One ring closes each end of a magnet rotor: it holds the core in place along the shaft and gives metal to remove for balancing.

- Shaft seat: 32.06 mm over a straight knurl. At the front, a 36 mm collar stands 6 mm from the core.
- Core: 54 mm across, with magnets on it to 60 mm.
- A glass bandage 0.4 mm thick is wound over the magnets and runs 2.5 mm past the core onto the ring.
- The finished rotor is pushed through a stator bore of 62 mm, and the bandage must not scrape.
- The ring must not short-circuit the magnets' ends.
- 2,000 rpm, warm rotor; 10,000 a year.

Steel against the magnets' ends would lead their flux away from the stator, so the ring is aluminium, turned from 6061-T6 bar.

It is 6 mm long, which fills the space between core and collar. The first 3 mm are 60 mm across, level with the magnets, and take the bandage's 2.5 mm. It bears on 2 mm of that, as the edge at the core has a 0.5 mm chamfer. The other 3 mm rise to 61 mm. That rim stands 0.1 mm above the bandage, so it touches the stator first when the rotor goes in level, and it still has 0.5 mm all round. It can't guard the glass alone: part way in, only the leading rim is inside the bore, and a tilt of 0.1 mm over that length lays the bandage on the stator's mouth. The magnets pull it that way, so the shaft must be guided on the bore's axis at both ends until the rotor is home. Balancing cuts go into the same rim, clear of the glass.

The bore is 32 mm, a press fit of 0.06. Aluminium grows faster than the shaft, and about 0.04 of that is lost at 130 °C; the knurl's bite keeps the ring tight. Both edges of the bore are chamfered to start the press.

CAD program (FreeCAD, mm):

```python
"""End ring."""

import FreeCAD as App
import Part
from FreeCAD import Vector

LEAD_IN = 0.5
MAGNET_T = 3
CORE_D = 54
CORE_BORE = 32
ROTOR_D = CORE_D + 2 * MAGNET_T
END_RING_D, END_RING_L, END_RING_STEP = 61, 6, 3


def half_section(points):
    """A profile of (radius, z) points, to be revolved about z."""
    corners = [Vector(r, 0, z) for r, z in points]
    return Part.Face(Part.makePolygon(corners + corners[:1]))


def end_ring_outline():
    rim, lap = END_RING_D / 2, ROTOR_D / 2
    return [(lap - LEAD_IN, 0), (lap, LEAD_IN), (lap, END_RING_STEP), (rim, END_RING_STEP), (rim, END_RING_L - LEAD_IN), (rim - LEAD_IN, END_RING_L)]


bore = CORE_BORE / 2
section = half_section([(bore, LEAD_IN), (bore + LEAD_IN, 0), *end_ring_outline(), (bore + LEAD_IN, END_RING_L), (bore, END_RING_L - LEAD_IN)])
ring = section.revolve(Vector(0, 0, 0), Vector(0, 0, 1), 360)

result = ring
Part.show(result)
```
